- Job: a window in a sheet-metal partition, through which people watch a robot at work.
- Behind it: a 2 mm steel sheet with an opening of 836 × 190. In front: a 6 mm steel frame, 932 × 286 outside, with the same opening.
- Six M5 screws pass from the sheet into threads in the frame. From the window's middle they stand at 0 and ±442 across, and ±119 up. They are 12 long under the head, and their tips shouldn't stand proud of the frame.
- It must not splinter if a dropped part or a tool hits it.
- Coolant mist; up to 20 K from the temperature at assembly.
- 120 a year.

Splinters rule out glass and acrylic, so the pane is polycarbonate, routed from sheet; a laser would char its edges. Coolant mist slowly makes polycarbonate brittle, and then it can splinter too: a pane that has crazed or clouded must be replaced at once, and any other after the time that the sheet's maker gives for the coolant in use. The screws settle the thickness: 12 − 2 − 6 leaves 4, and the tips end flush. At 926 × 280 the pane stays 3 inside the frame all round and laps the opening by 45, so the frame clamps a broad rim. Polycarbonate grows more than steel: over 442 and 20 K the difference is 442 × 0.000053 × 20 = 0.5. Holes of 7 on M5 screws give 1 each way, which covers that and some scatter in the drilling. The holes stand 21 from the edges, and the corners have a radius of 5.

CAD program (OpenSCAD, mm):

```openscad
// Window pane.

$fn = 96;

SIDES = [-1, 1];
WINDOW_W = 836;
WINDOW_H = 190;
WINDOW_RIM = 48;
PANE_T = 4;
PANEL_HOLE_D = 7;
PANE_R = 5;
eps = 0.01;

WINDOW_SCREWS = [
    for (y = [-1, 0, 1], z = SIDES)
        [y * (WINDOW_W + WINDOW_RIM) / 2, z * (WINDOW_H + WINDOW_RIM) / 2]
];

// A centred rectangle with rounded corners.
module rounded_rectangle(w, h, r) {
    offset(r = r)
        square([w - 2 * r, h - 2 * r], center = true);
}

difference() {
    linear_extrude(height = PANE_T)
        rounded_rectangle(WINDOW_W + 2 * WINDOW_RIM - 6, WINDOW_H + 2 * WINDOW_RIM - 6, PANE_R);

    for (p = WINDOW_SCREWS)
        translate([p[0], p[1], -eps])
            cylinder(d = PANEL_HOLE_D, h = PANE_T + 2 * eps);
}
```
